This ring is both the housing of a flat robot-joint gearbox and the outer track of its output bearing. Heights run forward from its rear face.

- Host: 80 mm bore; twelve M3 screws pass through, evenly spaced on a 74 mm circle.
- Bearing: 48 rollers, 3 mm across and 2.9 mm long, crossed at 45° on a 62.4 mm circle at height 5.5, with 0.004 mm of preload. The inner ring is 61.8 mm outside; the rollers go in one by one through a hole in it, which a plug then shuts.
- Rear: a flat flange with a 63 mm spigot, 0.8 mm high, is held by four M2 screws on the 74 mm circle, midway between host screws and a quarter turn apart. They reach 3.6 mm in. An O-ring, 65 mm bore and 1 mm cord, seals this joint.
- Front: a rubber-covered seal, 67.8 mm outside and 3.7 mm wide, is pressed in, its rear end at height 10.
- The front face must stay below 14.5.
- Worst roller load 400 N; torque 47 Nm.
- 6,000 a year.

The rollers decide the material. A load of 400 N on a 3 mm roller, over 2.0 mm of groove flank, gives about 2.2 GPa, so the ring is 100Cr6, hardened and ground. It is forged near to shape and turned from both sides first.

The ring is unsplit, so one grinding pass makes the whole 90° groove. A relief 0.8 mm wide at its root lets the wheel run out. Between that relief and the 3.5 mm screw holes 1.8 mm of steel remains; outside the holes there is 1.25 mm.

The width is 14 mm. At the front a 67.5 mm seat, 4 mm deep, takes the seal and leaves it 0.3 mm below the face; a 0.6 mm lead-in eases the rubber in. At the rear a groove 0.75 mm deep squeezes the 1 mm cord by a quarter. The M2 holes are blind, with 4.4 mm of thread for 3.6 mm of screw.

The model, in CadQuery:

```python
"""Outer ring."""

import math
import cadquery as cq

OUTSIDE_D = 80  # housing pilot, h7
EDGE = 0.4
SMALL_EDGE = 0.25
M2 = 2
M2_PITCH = 0.4
DRILL_POINT = 140
RIM_T = 2.5
RIM_SCREWS = 4
TRACK_D, TRACK_Z = 62.4, 8  # TRACK_Z is over the rear face of the flange, which lies RIM_T behind this ring's
RING_GAP = 0.6
ROLLER_D = 3
ROLLER_PRELOAD = 0.004
VEE = (ROLLER_D - ROLLER_PRELOAD) / math.sqrt(2)  # from the middle of the track to the apex of each groove
RELIEF_W, RELIEF_DEPTH = 0.8, 0.15  # grinding relief at each apex
OUTER_W = 14
OUTER_BORE_D = TRACK_D + RING_GAP
BOLTS, BOLT_CIRCLE_D, BOLT_HOLE_D, BOLT_EDGE = 12, 74, 3.5, 0.35  # the host's M3 bolts
RIM_SCREW_ANGLE = 180 / BOLTS
RIM_THREAD, RIM_DRILL = 4.4, 5.4
SEAL_D, SEAL_LEAD = 67.5, 0.6
SEAL_SEAT_DEPTH, SEAT_R = 4, 0.5
RIM_ORING_D = 65
RIM_GROOVE_W, RIM_GROOVE_DEPTH = 1.5, 0.75
RIM_GROOVE_R = RIM_ORING_D / 2 + RIM_GROOVE_W / 2 - 0.1


def vee(at, way, relief=RELIEF_W):
    """The corners of a 90 degree roller groove with its relief, rising; way is 1 in the outer ring and -1 in the inner."""
    mouth, root = (TRACK_D + way * RING_GAP) / 2, TRACK_D / 2 + way * (VEE - relief / 2)
    floor, half = TRACK_D / 2 + way * (VEE + RELIEF_DEPTH), VEE - RING_GAP / 2
    lower = [(mouth, -half), (root, -relief / 2), (floor, -relief / 2)]
    return [(r, at + z) for r, z in lower] + [(r, at - z) for r, z in reversed(lower)]


def drill_point(d):
    return d / 2 / math.tan(math.radians(DRILL_POINT / 2))


def blind_hole(d, pitch, thread, drill):
    """A blind tapped hole that goes up from z = 0."""
    core, point = (d - pitch) / 2, drill_point(d - pitch)
    return (
        cq.Workplane("XZ")
        .polyline([(0, 0), (d / 2 + 0.1, 0), (d / 2, 0.1), (d / 2, thread), (core, thread), (core, drill), (0, drill + point)])
        .close()
        .revolve(360, (0, 0), (0, 1))
    )


bore, seat, outside = OUTER_BORE_D / 2, SEAL_D / 2, OUTSIDE_D / 2
shoulder = OUTER_W - SEAL_SEAT_DEPTH
screw_hole = blind_hole(M2, M2_PITCH, RIM_THREAD, RIM_DRILL)

ring = (
    cq.Workplane("XZ")
    .moveTo(outside - EDGE, 0)
    .lineTo(outside, EDGE)
    .lineTo(outside, OUTER_W - EDGE)
    .lineTo(outside - EDGE, OUTER_W)
    .lineTo(seat + SEAL_LEAD, OUTER_W)
    .lineTo(seat, OUTER_W - SEAL_LEAD)
    .lineTo(seat, shoulder + SEAT_R)
    .tangentArcPoint((seat - SEAT_R, shoulder), relative=False)
    .polyline(
        [(bore, shoulder), *reversed(vee(TRACK_Z - RIM_T, 1)), (bore, SMALL_EDGE), (bore + SMALL_EDGE, 0)],
        includeCurrent=True,
    )
    .close()
    .revolve(360, (0, 0), (0, 1))
)
ring = (
    ring.faces(">Z")
    .workplane()
    .polarArray(BOLT_CIRCLE_D / 2, 0, 360, BOLTS)
    .cskHole(BOLT_HOLE_D, BOLT_HOLE_D + 2 * BOLT_EDGE, 90)
)

# O-ring groove, shut by the rear flange
groove = (
    cq.Workplane("XY")
    .circle(RIM_GROOVE_R + RIM_GROOVE_W / 2)
    .circle(RIM_GROOVE_R - RIM_GROOVE_W / 2)
    .extrude(RIM_GROOVE_DEPTH)
)
screw_holes = (
    cq.Workplane("XY")
    .polarArray(BOLT_CIRCLE_D / 2, RIM_SCREW_ANGLE, 360, RIM_SCREWS)
    .eachpoint(lambda loc: screw_hole.val().moved(loc))
)

result = ring.cut(groove).cut(screw_holes)
```
